- One design for two holders on a robot's column: one for the operator's pendant, the other for its coiled lead.
- Column: 180 mm square steel tube with 12 mm corner radii. Each holder is welded to a flat face, about 1,250 mm above the floor.
- Pendant: 270 mm wide, 210 high, 50 thick, 1.5 kg. It stands upright with its back to the column and is lifted out with one hand. The screen begins 33 mm above its lower edge and must stay visible.
- Lead: 8 m long, 7 mm thick, hung in six turns that lie side by side over about 51 mm.
- Misuse: somebody leans on the front edge with 100 N.
- 400 a year, painted with the column.

Both loads want the same thing, a short shelf with a front edge, so one bent strip does for both. It is 3 mm DC01, 120 mm wide, with two bends. That width fits on the 156 mm of flat face between the column's corner radii and leaves room for the weld on both sides.

The trough is 58 mm wide inside. The 50 mm pendant drops in with 8 mm of play, and the lead's 51 mm fits as well. The front edge rises 30 mm above the floor of the trough: it keeps the pendant from sliding off and ends 3 mm below the screen.

The back runs 150 mm up the column, so the pendant has something smooth to lean on and the weld is long. Leaning on the front edge bends the shelf at its root by 100 N x 61 mm. With 120 x 3² / 6 = 180 mm³ that is 34 MPa.

CAD program (CadQuery, mm):

```python
"""Cradle."""

import cadquery as cq

SHEET_T = 3
CRADLE_W = 120
CRADLE_D = 64
BACK_H = 150
LIP_H = 33

# Bent sheet: section in (y, z), drawn along x
cradle = (
    cq.Workplane("YZ")
    .polyline([
        (0, BACK_H),
        (0, 0),
        (CRADLE_D, 0),
        (CRADLE_D, LIP_H),
        (CRADLE_D - SHEET_T, LIP_H),
        (CRADLE_D - SHEET_T, SHEET_T),
        (SHEET_T, SHEET_T),
        (SHEET_T, BACK_H),
    ])
    .close()
    .extrude(CRADLE_W / 2, both=True)
)

# Bends: inside radius equal to the sheet thickness
cradle = cradle.faces("|Z").faces(">Z[1]").edges("|X").fillet(SHEET_T)
cradle = cradle.faces("<Z").edges("|X").fillet(2 * SHEET_T)

result = cradle
```
